- Job: bring any of eight filters, 25.4 mm across and 3.5 mm thick, into a light beam, and pull out toward +y by hand for a filter change.
- Datum: beam axis at the guideway's floor; y along the travel, z up, in mm.
- Guideway: x −22.15 to 16.15, 8.3 high; beside it, to x −33.8, only 5.6 high.
- Drive: an 18-tooth pinion, module 0.8, its axis at x −37.2, gives 7 N at 100 mm/s.
- End stop: a fixed M3 screw at x −17.5, y −14, its tip at z 6, must stop the −y travel and release the part toward +y.
- Home: an inductive sensor at x −27, y 33, looking down from z 6, needs a metal target 2 mm before the +y end of the working travel.
- Soft felt rings, 31 outside, press on both faces round the beam.
- The whole sweep must stay within y ±230.
- Room air; 300 a year.

With only 7 N to move it against felt, the slide should be light and run dry, so I mill it from black acetal plate. Its rack is milled too, gap by gap, with a module 0.8 rack cutter.

Eight seats at 28 mm pitch give 196 mm of travel. With a length of 236 mm the sweep is ±216 mm. Each filter drops into a 26 mm pocket under a threaded M27 ring, which ends flush. The web between neighbouring threads is only 1 mm, which is acceptable because it carries no drive load.

The bar is 8 mm thick and the rack strip 5 mm, which leaves 0.3 mm of height in the main guideway. The rack runs through both ends so that the slide can leave the pinion. Its first teeth taper over 6.4 mm to find the pinion again, and 1.5 mm bevels lead that end between the felts.

A groove 3.6 mm wide and 3 mm deep clears the stop screw. It is closed toward +y and open at −y. An M3 hole takes a steel screw as the sensor's target.

The part in CadQuery (millimetres):

```python
"""Emission slide."""

import math
import cadquery as cq


def tan(degrees):
    return math.tan(math.radians(degrees))


FINE_PITCH = {5: 0.5, 16: 0.5, 27: 1}
RING_THREAD = {25.4: 27, 15: 16}  # retaining rings M27 x 1 and M16 x 0.5, by the filter
MODULE = 0.8
SLIDE_T = 8
RACK_T = 5
SLIDE_STEP = -22
RACK_X = -30
WAY_SENSOR = (-27, 33)
EMISSION_SEATS, EMISSION_PITCH, EMISSION_L, EMISSION_EDGE, EMISSION_FILTER, STOP_AT = 8, 28, 236, 16, (25.4, 3.5), (-17.5, -14)
WIPER_LEAD_IN = 1.5
STOP_RING_T = 2.5


def rack_gaps(length, through=False):
    """The rack of a slide that pulls out runs through both its ends."""
    count = int((length / 2 - (0 if through else 3)) / (math.pi * MODULE) + through / 2)
    return [k * math.pi * MODULE for k in range(-count, count + 1)]


def home_flag(travel):
    """Where a slide carries the steel screw that its sensor finds 2 mm before the end."""
    return ((RACK_X + SLIDE_STEP) / 2, WAY_SENSOR[1] - travel + 2, RACK_T)


def slide_bar(length, edge, travel, through=False):
    """A slide along y with the beam at x = 0: a plain bar, and a thinner rack on its -x side."""
    rack = (
        cq.Workplane("XY")
        .box(edge - RACK_X + MODULE, length, RACK_T, centered=False)
        .translate((RACK_X - MODULE, -length / 2, 0))
        .edges("|Z and <X").fillet(1)
        .edges("|Z and >X").fillet(3)
    )
    bar = (
        cq.Workplane("XY")
        .box(edge - SLIDE_STEP, length, SLIDE_T - RACK_T, centered=False)
        .translate((SLIDE_STEP, -length / 2, RACK_T))
        .edges("|Z").fillet(3)
    )
    half = math.pi * MODULE / 4
    gap = [(-1.1 * MODULE, half + 1.1 * MODULE * tan(20)), (1.25 * MODULE, half - 1.25 * MODULE * tan(20))]
    tooth = cq.Workplane("XY").polyline([*gap, *[(x, -y) for x, y in gap[::-1]]]).close().extrude(RACK_T).val()
    teeth = (
        cq.Workplane("XY")
        .pushPoints([(RACK_X, y) for y in rack_gaps(length, through)])
        .eachpoint(lambda loc: tooth.moved(loc))
    )
    flag = cq.Workplane("XY", origin=home_flag(travel)).circle(3 / 2).extrude(-RACK_T)
    return rack.union(bar).cut(teeth).cut(flag)


def filter_seats(body, points, size, top):
    thread = RING_THREAD[size[0]]
    for d, depth in (
        (thread, STOP_RING_T + 2 * FINE_PITCH[thread]),
        (thread - FINE_PITCH[thread], size[1] + STOP_RING_T),
        (round(size[0] - 3), top),
    ):
        body = body.cut(cq.Workplane("XY", origin=(0, 0, top)).pushPoints(points).circle(d / 2).extrude(-depth))
    return body


EMISSION_Y = [(k - (EMISSION_SEATS - 1) / 2) * EMISSION_PITCH for k in range(EMISSION_SEATS)]
RACK_LEAD_IN = [(RACK_X - MODULE, -EMISSION_L / 2), (RACK_X + 2 * MODULE, -EMISSION_L / 2), (RACK_X - MODULE, 8 * MODULE - EMISSION_L / 2)]  # tapers the first teeth

slide = slide_bar(EMISSION_L, EMISSION_EDGE, EMISSION_Y[-1], through=True)
slide = slide.cut(cq.Workplane("XY").polyline(RACK_LEAD_IN).close().extrude(RACK_T))

end = -EMISSION_L / 2
for z, rise in ((0, WIPER_LEAD_IN), (SLIDE_T, -WIPER_LEAD_IN)):  # the end that goes in first slips between the wipers
    slide = slide.cut(
        cq.Workplane("YZ", origin=(RACK_X - MODULE, 0, 0))
        .polyline([(end, z), (end + WIPER_LEAD_IN, z), (end, z + rise)])
        .close()
        .extrude(EMISSION_EDGE - RACK_X + MODULE)
    )

slide = filter_seats(slide, [(0, y) for y in EMISSION_Y], EMISSION_FILTER, SLIDE_T)

# groove for the stop screw, open at -y so that the slide pulls out toward +y
slide = slide.cut(
    cq.Workplane("XY", origin=(STOP_AT[0], STOP_AT[1] + EMISSION_Y[-1] + 1.5 + end, SLIDE_T))
    .slot2D(EMISSION_L, 3.6, 90)
    .extrude(-3)
)

result = slide
```
